Design the frame that roofs the battery bay and carries the electronics and a rising sensor head. Axes: x left, y aft, z up, from the aircraft's datum.

- Lower body: four seats at (±20.4, −33) and (±20.4, 26), z 12.6, reached from below.
- Battery: slides underneath, 34 wide, top at z 32.9.
- Main board: 36 × 70, underside z 38, holes at (±14.6, −9.6) and (±14.6, 53.6).
- Satellite module: 18 square, centred at y −66.
- Head: floor at z 40, lid 33.6 wide from y −54.5 to −14.8. It rises 22 on 2 mm pins at (±12.6, −27.5), whose lower ends start at z 3.7. Its 14 × 7 actuator stands at (0, −33). The actuator's leads and the sensor's ribbon go down through the frame with their plugs, just aft of the actuator and at (5, −19.6), and come up again to the main board ahead of the battery plug. The fuselage must stay closed under the raised head, up to a deck underside at z 48 to 55.
- Plug columns: x ±7.15 to ±9.5, y −13.7 to −9.4; steady their tops. The battery plug, 14 wide, hangs between them from the main board; its blades reach aft to y −4.4 and go in from above.
- Three 1.1 mm wires each side pass (±22, −37.4) and need gripping.

60,000 a year.

Nearly everything here hangs on one level, so I make a single ABS injection moulding round a 1.1 mm plate at z 33.2. That leaves 0.3 mm over the battery. Six openings lighten it to a lattice with 1.6 mm bars, and flanges 2.8 mm deep beside the battery stiffen its edges.

Four legs reach down to the seats. They are cored from above, so their walls stay thin, and take tapping screws from below. Posts rise to z 38 for the board, and a low fence locates the satellite module.

The pins' lower ends rise to z 25.7, so their bushes run from z 25.5 to 40 and still guide 14 mm. Each bore is narrowest, 2.15 mm, near mid length, because cores draw out both ways. A drafted wall round the head closes the fuselage up to the deck.

An opening 19.2 mm wide embraces the plug's columns. The forks' slots are 0.9 mm wide at the floor, and their draft opens them to 0.96 mm at the third wire, so they nip every 1.1 mm wire by at least 0.14 mm. A floor of 1.05 mm would nip the lowest wire by only 0.04 mm and, opening to 1.11 mm, leave the top one loose.

The part in build123d (millimetres):

```python
"""Frame. The lattice over the battery bay; it carries the main board, the head's well and guides and the satellite module"""

import math
from collections import namedtuple
from functools import cache
from build123d import *

WALL, RIB, PLAY, DRAFT = 1.1, 1.1, 0.15, 1.0
SKIN = 1.15  # the top shell and the lower body's flanks, along which the melt runs furthest
FAR = 130  # reach of cutting bodies
CORNER, ROOT = 0.5, 0.3  # radii inside: where walls meet, and at the roots of ribs
Screw = namedtuple("Screw", "d length pilot clear boss well")
SHELL_SCREW = Screw(1.7, 5, 1.35, 2.0, 3.7, 3.9)
KEEL = 10
CROWN_AXIS = -65  # the deck is turned about a fore-and-aft axis at this height
DECK = [(-91, 36.8), (-85, 40.8), (-78, 44), (-65, 47.3), (-52, 50.1), (-39, 52.6), (-26, 54.7), (-13, 56.4), (6, 58.3), (26, 60.4), (46, 62), (68, 62.6)]
HATCH_WIDTH = 33.6
HATCH_Y = (-54.5, -14.8)
HATCH_RADII = (15.5, 4.2)
PIN_BOSS = 4
FRONT_FORK = (22, -37.4)
FORK = (2.4, 0.9, 1.2, 4.2)  # length, slot at its floor, prong, depth; the slot still nips the top 1.1 wire, where draft has widened it
FRAME_Z, FRAME_HALF, FRAME_Y = 33.2, 18.4, (-75.5, 58)
FRAME_LEGS = [(20.4, -33), (20.4, 26)]
PACK = (34, -9.2, 71, 12, 32.9)
PACK_PLAY = 0.3
CONTACTS, CONTACT = [-4.5, -1.5, 1.5, 4.5], (0.6, 5, 3)
PLUG_COLUMN = (7.15, 9.5, -13.7, -9.4)
MAIN_AT = (0, 22, 38)
MAIN_HOLES = [(14.6, -9.6), (14.6, 53.6)]
MAIN_RESTS = [(16.6, y) for y in (2, 22, 42)]
GPS, GPS_Y = (18, 6), -66
HEAD_Y = -33
HEAD_FLOOR_Z = 40
HEAD_CABLE = (5, -19.6)
WELL_INSET, WELL_WALL, WELL_TOP, WELL_DRAFT = 0.35, 1.05, 55.5, 0.7
GUIDE_AT = (12.6, -27.5)
GUIDE_BUSH = (25.5, HEAD_FLOOR_Z)
GUIDE_WAIST = 2.15
ACTUATOR = (14, 7, 28)
PLUG_WAY, PLUG_PITCH, HEAD_POLES = (3.2, 5.6), 1, 5  # passes an SH plug of four poles; the obstacle sensor's plug has more


def both(points):
    """Points of the left side with their twins on the right; a half outline becomes a whole one."""
    return [*points, *((-p[0], *p[1:]) for p in reversed(points))]


def inset(points, by):
    """An outline moved inward, with sharp corners."""
    turn = math.copysign(1, sum(a[0] * b[1] - a[1] * b[0] for a, b in zip(points, [*points[1:], points[0]])))
    out = []
    for a, b, c in zip([points[-1], *points], points, [*points[1:], points[0]]):
        u, v = (Vector(b) - Vector(a)).normalized(), (Vector(c) - Vector(b)).normalized()
        shift = Vector(-u.Y - v.Y, u.X + v.X) * (turn * by / (1 + u.dot(v)))
        out.append((b[0] + shift.X, b[1] + shift.Y))
    return out


def oblong(x0, x1, y0, y1):
    return [(x0, y0), (x1, y0), (x1, y1), (x0, y1)]


def bar(a, b, width):
    """The outline of a rib from a to b."""
    side = (Vector(b) - Vector(a)).normalized().rotate(Axis.Z, 90) * (width / 2)
    return [(p.X, p.Y) for p in (Vector(a) - side, Vector(b) - side, Vector(b) + side, Vector(a) + side)]


def prism(points, z0, z1, draft=DRAFT, on=Plane.XY, at=None):
    """A drafted prism that narrows from z0 toward z1. The outline holds at z0, or at the height given."""
    slope = math.tan(math.radians(draft)) * math.copysign(1, z1 - z0)
    rings = [[(*p, z) for p in inset(points, slope * (z - (z0 if at is None else at)))] for z in (z0, z1)]
    return Solid.make_loft([Wire.make_polygon([on.from_local_coords(p) for p in ring]) for ring in rings], ruled=True)


def slab(x0, x1, y0, y1, z0, z1, draft=0):
    return prism(oblong(x0, x1, y0, y1), z0, z1, draft)


def post(x, y, z0, z1, d, draft=0.8, on=Plane.XY):
    """A drafted boss from its root z0 to its tip z1, or a cored hole from its mouth to its floor; d holds at z1."""
    foot = Plane(on.from_local_coords((x, y, z0)), z_dir=on.z_dir * math.copysign(1, z1 - z0))
    if not draft:
        return Solid.make_cylinder(d / 2, abs(z1 - z0), foot)
    return Solid.make_cone(d / 2 + abs(z1 - z0) * math.tan(math.radians(draft)), d / 2, abs(z1 - z0), foot)


def hole(x, y, z0, z1, d, on=Plane.XY):
    return post(x, y, z0, z1, d, 0, on)


def lead_in(x, y, z, way, d, size=0.3, on=Plane.XY):
    """The chamfer at the mouth z of a hole that runs up (+1) or down (-1)."""
    return post(x, y, z - way * 0.1, z + way * size, d, 45, on)


def pilot(x, y, z, screw, depth=6):
    """A cored hole for a tapping screw, running up from z, with its lead-in."""
    return post(x, y, z - 1, z + depth, screw.pilot - 0.08).fuse(lead_in(x, y, z, 1, screw.pilot + 0.05))


def footed(body, z, radius=ROOT):
    """A rib or boss that stands on a plate's face at z, or hangs from it, with its root rounded."""
    way = math.copysign(1, body.center().Z - z)
    whole = slab(-FAR, FAR, -FAR, FAR, z, z - way * WALL).fuse(body)
    face = whole.faces().filter_by(Plane.XY).filter_by_position(Axis.Z, z - 0.01, z + 0.01).sort_by(SortBy.AREA)[-1]
    roots = [edge for wire in face.inner_wires() for edge in wire.edges()]
    return whole.fillet(radius, roots).split(Plane((0, 0, z), z_dir=(0, 0, way)))


def twin(shape):
    return shape.mirror(Plane.YZ)


def pair(shape):
    return [shape, twin(shape)]


def rounded(points, radii, z0, z1, draft=0, on=Plane.XY):
    """A drafted prism with rounded corners; outline and radii hold at z0."""
    wires = []
    for z in (z0, z1):
        by = abs(z - z0) * math.tan(math.radians(draft))
        corners = inset(points, by)
        face = Face(Wire.make_polygon([(*p, z) for p in corners]))
        for corner, r in zip(corners, radii if isinstance(radii, list) else [radii] * len(corners)):
            face = face.fillet_2d(r - by, [face.vertices().sort_by_distance((*corner, z))[0]])
        wires.append(face.outer_wire().moved(on.location))
    if not draft:
        return Solid.extrude(Face(wires[0]), on.z_dir * (z1 - z0))
    return Solid.make_loft(wires, ruled=True)


def plug_way(x, y, z0, z1, across=False, poles=4):
    thick, wide = PLUG_WAY[0], PLUG_WAY[1] + (poles - 4) * PLUG_PITCH
    a, b = (wide, thick) if across else (thick, wide)
    return rounded(oblong(x - a / 2, x + a / 2, y - b / 2, y + b / 2), 0.5, z0, z1)


def wire_fork(x, y, z0, z1, turn):
    """Two prongs from z0 whose slot, with its floor at z1, grips three wires one over another"""
    long, slot, prong, deep = FORK
    block = slab(-long / 2, long / 2, -slot / 2 - prong, slot / 2 + prong, z1 + deep, z0, -0.6)
    mouth = prism(both([(slot / 2, z1), (slot / 2 + 0.04, z1 + deep - 0.4), (slot / 2 + 0.4, z1 + deep + 0.1)]), -long, long, 0, ALONG_X)
    return block.cut(mouth).moved(Location((x, y, 0), (0, 0, turn)))


ALONG_X = Plane.YZ  # outlines in (y, z), heights toward the left


@cache
def deck(wall=0):
    """All that lies under the crowned deck."""
    slopes = [(b[1] - a[1]) / (b[0] - a[0]) for a, b in zip([DECK[0], *DECK], [*DECK[1:], DECK[-1]])]
    line = [Vector(0, y, z - wall * math.hypot(1, s)) for (y, z), s in zip(DECK, slopes)]
    low = [line[-1], Vector(0, line[-1].Y, 0), Vector(0, line[0].Y, 0), line[0]]
    profile = Face(Wire([Edge.make_spline(line), *(Edge.make_line(a, b) for a, b in zip(low, low[1:]))]))
    axis = Axis((0, 0, CROWN_AXIS), (0, 1, 0))
    return Solid.revolve(profile.rotate(axis, -32), 64, axis)


def hatch_outline(by, z0, z1, draft=0):
    front, rear = HATCH_RADII
    return rounded(inset(oblong(-HATCH_WIDTH / 2, HATCH_WIDTH / 2, *HATCH_Y), by), [front - by] * 2 + [rear - by] * 2, z0, z1, draft)


LEG_FOOT = KEEL + 1.5 + WALL


def leg_cores():
    return [post(x, y, FRAME_Z + WALL + 1, LEG_FOOT + 7.5, 1.9) for x, y in both(FRAME_LEGS)]


def head_well():
    """The wall round the lowered head, from the frame up to the deck"""
    foot = FRAME_Z + WALL
    outer = WELL_INSET - WELL_WALL - (WELL_TOP - foot) * math.tan(math.radians(WELL_DRAFT))
    outside, inside = (hatch_outline(by, z, z + 1).faces().sort_by(Axis.Z)[0] for by, z in ((outer, foot), (WELL_INSET, WELL_TOP)))
    with BuildPart() as part:
        extrude(-outside, WELL_TOP - foot, dir=(0, 0, 1), taper=WELL_DRAFT)
        extrude(inside, WELL_TOP - foot + 0.5, dir=(0, 0, -1), taper=WELL_DRAFT, mode=Mode.SUBTRACT)
        add(deck(SKIN + PLAY), mode=Mode.INTERSECT)
    return part.part


top, half, (y0, y1) = FRAME_Z + WALL, PACK[0] / 2 + PACK_PLAY, FRAME_Y
fence, (_, column_x, front, rear) = GPS[0] / 2 + PLAY, PLUG_COLUMN
with BuildPart() as part:
    with BuildSketch(Plane.XY.offset(FRAME_Z)):
        Polygon(*both([(fence + 1, y0 - 0.7), (fence + 1, -54), (15.2, -48.4), (FRAME_HALF, -41), (FRAME_HALF, y1)]), align=None)
        with Locations(*((x - math.copysign(0.6, x), y) for x, y in both(FRAME_LEGS))):
            SlotOverall(5.6, 4.4)
        with Locations(*((x - math.copysign(1.5, x), y + 0.6) for x, y in both([FRONT_FORK]))):
            Rectangle(FORK[0] + 3.4, 4.8)
        with Locations((0, 24.4)):
            with GridLocations(16, 18.4, 2, 3):
                RectangleRounded(14.4, 16.8, 2, mode=Mode.SUBTRACT)
        with Locations((0, MAIN_HOLES[1][1] + 0.8)):
            SlotOverall(22, 3.2, mode=Mode.SUBTRACT)
        with Locations((0, GPS_Y)):
            RectangleRounded(14, 14, 2, mode=Mode.SUBTRACT)
        # The opening that holds the plug's columns, with room for the head's leads and a way for the blades
        with Locations((0, (front + rear) / 2)):
            Rectangle(2 * column_x + 0.2, rear - front + 0.1, mode=Mode.SUBTRACT)
        with Locations((0, front)):
            Rectangle(14, 0.6, mode=Mode.SUBTRACT)
        with Locations((0, PACK[1] + 1.2)):
            RectangleRounded(2 * CONTACTS[-1] + 2, CONTACT[1] + 3, 0.6, mode=Mode.SUBTRACT)
    extrude(amount=WALL)
    # The well closes the fuselage under the raised head; its floor passes only the guide pins, the actuator, its leads and the sensor's ribbon
    add(head_well())
    fillet(part.faces().filter_by(Plane.XY).sort_by_distance((0, HEAD_Y, top))[0].edges(), CORNER)
    wide, deep = ACTUATOR[0] / 2 + PLAY, ACTUATOR[1] / 2 + PLAY
    ways = [slab(-wide, wide, HEAD_Y - deep, HEAD_Y + deep, FRAME_Z - 1, top + 1), plug_way(0, HEAD_Y + deep + 1, FRAME_Z - 1, top + 1, across=True),
            plug_way(HEAD_CABLE[0], HEAD_CABLE[1] + 0.2, FRAME_Z - 1, top + 1, poles=HEAD_POLES)]
    add(ways, mode=Mode.SUBTRACT)
    # Flanges beside the pack, a fence round the satellite module, forks for the front arms' wires
    add(pair(slab(half, FRAME_HALF, -6, 20, FRAME_Z - 2.8, FRAME_Z + 0.5)) + pair(slab(half, FRAME_HALF, 32, y1, FRAME_Z - 2.8, FRAME_Z + 0.5)))
    fillet(part.edges(Select.NEW).filter_by(Axis.Y).filter_by_position(Axis.X, -half, half).filter_by_position(Axis.Z, FRAME_Z, FRAME_Z), CORNER)
    add(slab(-fence - 1, fence + 1, y0 - 0.7, -50, top - 0.5, top + 1.5).cut(slab(-fence, fence, GPS_Y - fence, 0, top - 1, top + 2), hatch_outline(0, top - 1, top + 2)))
    add(pair(wire_fork(*FRONT_FORK, top - 0.5, top, 0)))
    # Legs, cored from above
    add([post(x, y, FRAME_Z + 0.1, LEG_FOOT, SHELL_SCREW.boss) for x, y in both(FRAME_LEGS)])
    add(leg_cores(), mode=Mode.SUBTRACT)
    add([pilot(x, y, LEG_FOOT, SHELL_SCREW) for x, y in both(FRAME_LEGS)], mode=Mode.SUBTRACT)
    # Standoffs and rests for the main board
    add([post(x, y, top - 0.5, MAIN_AT[2], 2.2) for x, y in both(MAIN_RESTS)])
    add([footed(post(x, y, top - 0.5, MAIN_AT[2], SHELL_SCREW.boss), top) for x, y in both(MAIN_HOLES)])
    add([post(x, y, MAIN_AT[2] + 1, FRAME_Z - 0.1, SHELL_SCREW.pilot - 0.08) for x, y in both(MAIN_HOLES)], mode=Mode.SUBTRACT)
    # Bushes for the head's guide pins, each ribbed to its leg; the lowered head rests on them
    add([post(x, y, FRAME_Z + 0.6, z, PIN_BOSS + 0.3, 0.6) for x, y in both([GUIDE_AT]) for z in GUIDE_BUSH])
    add(pair(prism(bar(GUIDE_AT, FRAME_LEGS[0], RIB), FRAME_Z + 0.1, GUIDE_BUSH[0] + 2, 0.6).cut(hole(*FRAME_LEGS[0], 0, FAR, SHELL_SCREW.boss))))
    add([post(x, y, z, FRAME_Z + 0.2, GUIDE_WAIST, 0.6) for x, y in both([GUIDE_AT]) for z in (GUIDE_BUSH[0] - 1, GUIDE_BUSH[1] + 1)], mode=Mode.SUBTRACT)
    add([lead_in(x, y, GUIDE_BUSH[1], -1, GUIDE_WAIST + 0.1) for x, y in both([GUIDE_AT])], mode=Mode.SUBTRACT)

result = part.part
```
